A hinged hood has hot-formed acrylic side walls, 4 mm thick. At each rear corner a metal bracket must push the wall fore and aft with up to 240 N, either way, and also hold it in height. Across its thickness the wall must stay free to lie 1 mm further in or out. Design the piece that joins them: two per hood, 300 a year.

Take the wall's inner face as zero, going inward. The bracket's leg occupies 1.0 to 5.5 mm and is 12 mm wide fore and aft. Further inward, the bracket is cut away over a height of 18.2 mm, so something may cross there. Keep within 10 mm of the wall, because machinery passes. A fixed plate stands 7 mm behind the leg; forward there is room. The bracket is already in place when your piece goes on. Nothing may pierce the wall.

Cement avoids holes, and acrylic on acrylic bonds well and grows with the wall. So this is a small block milled from cast acrylic, then annealed to relieve it before cementing.

It is 41 mm long, 18 mm high and 9 mm thick. A groove 12.2 mm wide and 6.5 mm deep, open toward the wall, drops over the bracket's leg. Its sides pass the fore-and-aft force with 0.1 mm of play each. The leg is 4.5 mm thick, so it keeps 1 mm of float both ways.

The 2.5 mm bridge behind the leg stands in the bracket's 18.2 mm cut-out, and so holds the wall in height.

Only 4.9 mm fits behind the groove, leaving 2 mm to the fixed plate. The bond therefore lies mostly in front, where the land is 23.9 mm long. In all it has about 490 mm², but the leg bears on one land at a time. Pushing forward, 240 N shears the front land's 415 mm² with 0.58 MPa. Pushing aft, it shears the rear land's 73 mm² with up to 3.3 MPa. As it acts up to 4.25 mm off the wall, it also prises at that land's front edge, with about 6.5 MPa while the bridge ties the land's inner end. That is about a third of what a polymerising acrylic cement holds, so use such a cement, and let it fill the whole rear land. The outer corners are rounded to 6 mm.

CAD program (CadQuery, mm):

```python
"""Hood socket. The right one; the left is the same piece, turned over. Cemented to the wall over the bracket's leg, it passes forces in the wall's plane, and lets the wall float across it.

Drawn in its place in the machine: the wall's inner face lies at x = 256, and inward is -x; y runs aft, and z up."""

import cadquery as cq

HALF = 260
SHEET = 2
HOOD_T = 4
HOOD_TOP = 411
HOOD_R = 60
FASCIA_Y = 360
PLATE_FACE = FASCIA_Y - SHEET
BRACKET_Y = (339, 351)
HOOD_SOCKET_Y, HOOD_SOCKET_Z, HOOD_SOCKET_T = (315, PLATE_FACE - 2), (333, HOOD_TOP - HOOD_R), 9  # the block in which a bracket holds the wall
HOOD_SOCKET_BRIDGE, HOOD_SOCKET_R, HOOD_SOCKET_PLAY = 2.5, 6, 0.1
HOOD_SOCKET_X = HALF - HOOD_T - HOOD_SOCKET_T


def middle(span):
    return (span[0] + span[1]) / 2


def block(xs, ys, zs):
    return cq.Workplane("XY", origin=(middle(xs), middle(ys), middle(zs))).box(
        xs[1] - xs[0], ys[1] - ys[0], zs[1] - zs[0]
    )


socket = (
    block((HOOD_SOCKET_X, HOOD_SOCKET_X + HOOD_SOCKET_T), HOOD_SOCKET_Y, HOOD_SOCKET_Z)
    .edges("|X")
    .fillet(HOOD_SOCKET_R)
    .cut(block((HOOD_SOCKET_X + HOOD_SOCKET_BRIDGE, HALF), (BRACKET_Y[0] - HOOD_SOCKET_PLAY, BRACKET_Y[1] + HOOD_SOCKET_PLAY), HOOD_SOCKET_Z))
)

result = socket
```
